- Hinges the hand lever of a rivet press between two cast-iron ears
- Ears: 10 mm thick each, 12 mm apart, 32 mm over their outer faces, which stay as cast and may come out up to 1 mm wider
- Lever: a tongue 11.7 mm wide, centred between the ears
- Holes in ears and lever: reamed to 8 mm, in line
- The lever swings 53 degrees, up to 200 times a day, with grease
- Load from the lever on the pin: 1.4 kN in normal work, 3.4 kN once
- The pin must come out with hand tools, so that the lever can be lifted off
- Quantity: 3,000 a year

Bending decides this pin, not shear. At 3.4 kN, with each ear's reaction taken at mid-thickness, the moment is 1.7 kN x 8.1 mm = 13.8 N·m. A 7.95 mm shank then sees 280 MPa. A 6 mm one would see 650 MPa, too close to yield for a plain tempered bar.

I turn it from 42CrMo4 bought already tempered to about 30 HRC, so no heat treatment follows. The 0.05 mm of clearance lets it slide in by hand.

A domed head, 9.5 mm across, stops it at one ear. At the other end a 6 mm groove takes a standard E-clip. The groove starts 33.5 mm from the head, which leaves 1.5 mm of end float over the nominal ears and still fits castings 1 mm wider. It lies outside the ears, so the thin section carries no bending. A small relief under the head lets it sit flat.

CAD program (OpenSCAD, mm):

```openscad
// Pivot pin.

$fn = 96;

HEAD_W = 32;
PIVOT_D = 8;
PLAY = 0.05;
PIN_D = PIVOT_D - PLAY;
PIN_HEAD_D = 9.5;
PIN_HEAD_H = 2;
PIN_CROWN = 1.2;
PIN_L = 36.5;
PIN_RELIEF = [7.2, 0.6];
PIN_GRIP = HEAD_W + 1.5;  // the end float takes up the ears' width as cast
CLIP_GROOVE = [6, 0.75];

eps = 0.01;

// The ring that a groove takes out of a shaft, up from z = 0.
module groove(d, width) {
    linear_extrude(width)
        difference() {
            circle(r = d);
            circle(d = d);
        }
}

// A turned end up from z = 0, with a relief at its shoulder.
// Its neck starts eps lower, to root it in the head.
module stud(d, length, relief) {
    neck_d = relief[0];
    neck_l = relief[1];
    chamfer = (d - neck_d) / 2;

    rotate_extrude()
        polygon([
            [0, -eps],
            [neck_d / 2, -eps],
            [neck_d / 2, neck_l],
            [d / 2, neck_l],
            [d / 2, length - chamfer],
            [d / 2 - chamfer, length],
            [0, length]
        ]);
}

// The pin's head, crowned by the top of a ball.
module head() {
    radius = (pow(PIN_HEAD_D / 2, 2) + pow(PIN_CROWN, 2)) / (2 * PIN_CROWN);
    rim = asin(PIN_HEAD_D / 2 / radius);
    steps = 24;

    rotate_extrude()
        polygon(concat(
            [[0, 0], [PIN_HEAD_D / 2, 0]],
            [for (i = [steps:-1:0])
                let (a = rim * i / steps)
                [radius * sin(a), PIN_HEAD_H - radius * (1 - cos(a))]]
        ));
}

module pin() {
    difference() {
        union() {
            head();
            rotate([180, 0, 0])
                stud(PIN_D, PIN_L, PIN_RELIEF);
        }
        translate([0, 0, -PIN_GRIP])
            rotate([180, 0, 0])
                groove(CLIP_GROOVE[0], CLIP_GROOVE[1]);
    }
}

pin();
```
